Under a field robot, each wheel's suspension bracket is bolted to the floor of a folded steel channel, 1.9 mm thick. When a wheel hits a clod, two of the four M6 bolts pull down with about 600 N each, more than that floor should carry alone. A part inside the channel has to lead the pull to the channel's walls.

Taking the middle of the bolt pattern as datum, the bolts stand at x ±16, y ±11 mm, and their heads rest on this part. The walls' inner faces are at x ±28.1, with inside radii of 1.9 at the floor. A circuit board begins at y -18.5, and the channel ends at y 29. The place is dry and closed. Four per robot make 800 a year.

Only stiffness across the channel matters here, so a flat plate will do: laser cut from 6.35 mm S355, tumbled and zinc plated.

It is 51 mm long, so its ends lie 0.7 mm short of the bends' radii. It sits flat, yet presses where the walls take over. The width of 35 mm stays 1 mm clear of the circuit board.

Each loaded bolt is 9.5 mm from the plate's end: 600 N x 9.5 mm = 5.7 N m. Half the width, less a 6.6 mm hole, leaves 10.9 mm of section, and the stress is about 78 MPa. A strip of the 1.9 mm floor of the same width is eleven times weaker in bending and would yield. The corners are rounded to 4 mm.

The part in build123d (millimetres):

```python
"""Backing plate."""

from functools import cache
from build123d import *

SHEET = 1.9
HEAVY = 6.35
CROSS_W = 60
SEAT_BOLTS = [(x, y) for x in (-16, 16) for y in (-11, 11)]  # those of the suspension bracket, or seat
CLEAR = {2.5: 2.9, 3: 3.4, 4: 4.5, 5: 5.5, 6: 6.6}
BASE = (Align.CENTER, Align.CENTER, Align.MIN)
HANG = (Align.CENTER, Align.CENTER, Align.MAX)


def pins(plane, points, d, height, mode=Mode.ADD):
    with Locations(*[plane.location * Pos(*p) for p in points]):
        Cylinder(d / 2, abs(height), align=BASE if height > 0 else HANG, mode=mode)


def holes(plane, points, d, depth):
    pins(plane, points, d, depth, Mode.SUBTRACT)


@cache
def make_backing_plate():
    """Leads the pull of a seat's bolts out to the walls of the cross member."""
    with BuildPart() as plate:
        with BuildSketch():
            RectangleRounded(CROSS_W - 4 * SHEET - 1.4, 35, 4)
        extrude(amount=HEAVY)
        holes(Plane.XY, SEAT_BOLTS, CLEAR[6], HEAVY)
    return plate.part


result = make_backing_plate()
```
